Four folding rotor arms turn on 12 mm pins at the corners of an 86 mm square, and this plate, fixed flat under an aircraft's thin sheet floor, locates the pins' upper ends, which enter it by 4.4 mm and end in a 0.5 mm chamfer. With the square's centre as datum, each rotor's thrust pushes its pin sideways with up to 930 N. Two sliders, 18 mm long, travel along x from 92.5 to 184.6 mm on either side of the centre; they have to be guided and kept from turning by lips 44.2 mm apart, and need 6 mm position sensors at both ends and stops at the outer one. A 42 mm gear, 8 mm wide, stands across the centre with its axis 11 mm below the plate's underside, and the screw's bearing blocks bolt up at x ±78.5, y ±13. Eight M4 screws, at x ±43, y ±72 and x ±150, y ±14, come down through the floor into threads in the plate, and so do two at x 28, y ±24, which hold the drive motor's bracket on top of the floor.

One plate does two jobs, locating the pins and guiding the sliders, so arms and drive share a single reference. It is laser-cut from 5 mm 6061-T6. Pin and stop holes are reamed in one jig, because the laser's edge is too rough for a fit. At 930 N a pin bears on its hole with 930 / (12 × 3.9) = 20 MPa.

A spine 410 long and 44 wide runs along x. Its edges are milled where the sliders run, leaving 0.1 mm of play on each side. Two cross-pieces, 26 by 164 mm, spread the pins' load into the floor; they end at x ±56, clear of the sliders.

A slot of 12 by 40 mm lets the gear's top through. Pressed 4 mm pins at x ±195.6 stop the sliders at the outer end, and four 6.2 mm holes take the sensors. Windows between the holes save weight. It is anodised, with the fits masked.

CAD program (CadQuery, mm):

```python
"""Centre plate. Holds the upper ends of the pivot pins. The milled edges of its spine guide the sliders."""

import math
import cadquery as cq

PIVOT = 43
ARM_SWING = 45
PIN_D = 12
CRANK = 70
ARMS = [("front left", -1, -1, -1, -58), ("front right", -1, 1, 1, 0), ("rear left", 1, -1, 1, -45), ("rear right", 1, 1, -1, 0)]  # quadrant, hand of the rotor, heading of its blades
PLATE_T = 5
SPINE_L = 410
SPINE_W = 44
SLIDER_L = 18
SLIDER_PIN = 16
SLIDER_OUT = PIVOT + CRANK * math.cos(math.radians(ARM_SWING))
LINK_L = SLIDER_OUT - SLIDER_PIN  # square to the screw when the arms are out: a dead centre
SLIDER_IN = PIVOT + CRANK + math.sqrt(LINK_L**2 - (PIVOT - SLIDER_PIN) ** 2)
BLOCK_T = 10
BLOCK_SCREW = 13
BLOCK_X = SLIDER_OUT - SLIDER_L / 2 - BLOCK_T
PLATE_SCREWS = [(i * x, j * y) for x, y in ((PIVOT, 72), (150, 14)) for i in (-1, 1) for j in (-1, 1)]
BLOCK_SCREWS = [(i * (BLOCK_X + BLOCK_T / 2), j * BLOCK_SCREW) for i in (-1, 1) for j in (-1, 1)]
BRACKET_SCREWS, STOP_PINS = [(28, -24), (28, 24)], [(i * (SLIDER_IN + SLIDER_L / 2 + 2), i * 16) for i in (-1, 1)]
LIMIT_XS = (-SLIDER_IN, -SLIDER_OUT, SLIDER_OUT, SLIDER_IN)
SIDES = (-1, 1)


def window(x0, x1, y0, y1, r):
    return (
        cq.Workplane("XY", origin=((x0 + x1) / 2, (y0 + y1) / 2, 0))
        .rect(abs(x1 - x0), abs(y1 - y0))
        .extrude(PLATE_T)
        .edges("|Z")
        .fillet(r)
    )


PIVOTS = [(i * PIVOT, j * PIVOT) for _, i, j, _, _ in ARMS]

spine = cq.Workplane("XY").rect(SPINE_L, SPINE_W).extrude(PLATE_T).edges("|Z").fillet(6)
middle = cq.Workplane("XY").rect(2 * PIVOT, 66).extrude(PLATE_T)
cross = (
    cq.Workplane("XY")
    .pushPoints([(-PIVOT, 0), (PIVOT, 0)])
    .rect(26, 164)
    .extrude(PLATE_T)
    .edges("|Z")
    .fillet(4)
)

plate = spine.union(middle).union(cross)
plate = plate.cut(window(-6, 6, -20, 20, 2))  # for the screw's gear
for s in SIDES:
    plate = plate.cut(window(s * 106, s * 170, -6, 6, 5))
    plate = plate.cut(window(s * 18, s * 62, -13, 13, 6))

result = (
    plate.faces(">Z")
    .workplane(origin=(0, 0, PLATE_T))
    .pushPoints(PIVOTS)
    .hole(PIN_D)
    .pushPoints(PLATE_SCREWS + BRACKET_SCREWS + STOP_PINS)
    .hole(4)
    .pushPoints(BLOCK_SCREWS)
    .hole(4.5)
    .pushPoints([(x, 0) for x in LIMIT_XS])
    .hole(6.2)
)
```
